Behind an incubator's heated chamber lies a panel with the electronics. This piece insulates the space between them, and everything that leaves the chamber's back passes through it.

- Space: 738 mm wide, 50 mm deep, from 432.5 mm below to 434 mm above the chamber's centre.
- Hot area 620 x 750 mm at 180 °C, heater surface 190 °C. At most 120 W may pass to a panel at 40 °C.
- Passages as (x, z) from the chamber's centre, seen from the front:
  - 16 mm spacers at (±235, 296) and (±235, -294)
  - 24 mm ports at (30, 296) and (130, 296)
  - tubes of 10 mm at (-205, 296), 6 mm at (-150, 296) and (-70, -294)
  - 6 mm bulbs at (±290, 355)
  - heater leads at (288, -353) and (150, -234)
- Pushed in from behind over the fitted parts.
- 1,500 a year.

Heat, handling and health settle the material: ceramic fibre board of alkaline earth silicate fibre. It bears 190 °C and is stiff enough to be pushed over the fittings in one piece. With about 0.06 W/mK, the hot area passes 0.465 x 0.06 x 150 / 0.05 = 84 W, within the 120 W allowed. The price is weight, since the piece is 32 L of board.

"Ceramic fibre board" alone would leave a hazard open. The usual aluminium silicate fibre is classed in the EU as a carcinogen when breathed in, and boring the board and pushing it over the fittings frees dust. Alkaline earth silicate fibre isn't classed so, but its dust still irritates, so the board is cut and bored under dust extraction.

It measures 736 x 50 x 865 mm. That fills the depth, so hardly any air can circulate behind the chamber, and leaves 1 mm at each side for sliding in.

All thirteen holes are 25 mm. That clears the 24 mm ports by 0.5 mm all round, and one cutter makes the lot. The smaller fittings get more room than they need, which helps when the board is threaded over them. The narrowest web, between the left upper spacer and the 10 mm tube, is 5 mm. The outline is a plain rectangle, cut from stock board.

CAD program (CadQuery, mm):

```python
"""Rear slab."""

import math
import cadquery as cq

WIDTH = 740
HEIGHT = 1020
THIN = 1
THICK = 1.5
HALF = WIDTH / 2
INNER = HALF - THIN
CEILING = HEIGHT - 2 * THIN
ROOM_W = 620
ROOM_H = 750
ROOM_Z = 584
CORNER_R = 80
FOIL = 1.5
SLAB = 55
MAT = 25
DECK_Z = ROOM_Z - ROOM_H / 2 - THIN - FOIL - SLAB
STRAP_ZS = (290, 880)
TUBE_XS = (-150, -205, -70)
PORT_XS = (30, 130)
STUD_X = 235
NOZZLE_AT, VENT_AT, STEAM_AT = (TUBE_XS[0], STRAP_ZS[1]), (TUBE_XS[1], STRAP_ZS[1]), (TUBE_XS[2], STRAP_ZS[0])
PORTS_AT = [(x, STRAP_ZS[1]) for x in PORT_XS]
STUDS_AT = [(x, z) for x in (-STUD_X, STUD_X) for z in STRAP_ZS]
POCKET_D = 8
CORNER_X, CORNER_Z, DIAGONAL = ROOM_W / 2 - CORNER_R, ROOM_H / 2 - CORNER_R, math.sqrt(0.5)
LEAD_OFF, POCKET_OFF = (CORNER_R + THIN + FOIL) * DIAGONAL, (CORNER_R + THIN + POCKET_D / 2) * DIAGONAL
BAND_LEADS = (CORNER_X + LEAD_OFF, ROOM_Z - CORNER_Z - LEAD_OFF)
POCKETS_AT = [(s * (CORNER_X + POCKET_OFF), ROOM_Z + CORNER_Z + POCKET_OFF) for s in (1, -1)]
MAT_LEADS = (150, 350)

TUBES_AT = [NOZZLE_AT, STEAM_AT]

SLAB_H = CEILING - THICK - DECK_Z
# Board of alkaline earth silicate fibre, cut and bored under dust extraction
REAR_SLAB = (2 * INNER - 2, 2 * MAT, SLAB_H)
REAR_SLAB_HOLES = [
    (x, z - DECK_Z - SLAB_H / 2)
    for x, z in TUBES_AT + PORTS_AT + STUDS_AT + POCKETS_AT + [VENT_AT, BAND_LEADS, MAT_LEADS]
]
HOLE_D = 25

result = (
    cq.Workplane("XY")
    .box(*REAR_SLAB)
    .faces("<Y")
    .workplane()
    .pushPoints(REAR_SLAB_HOLES)
    .hole(HOLE_D)
)
```
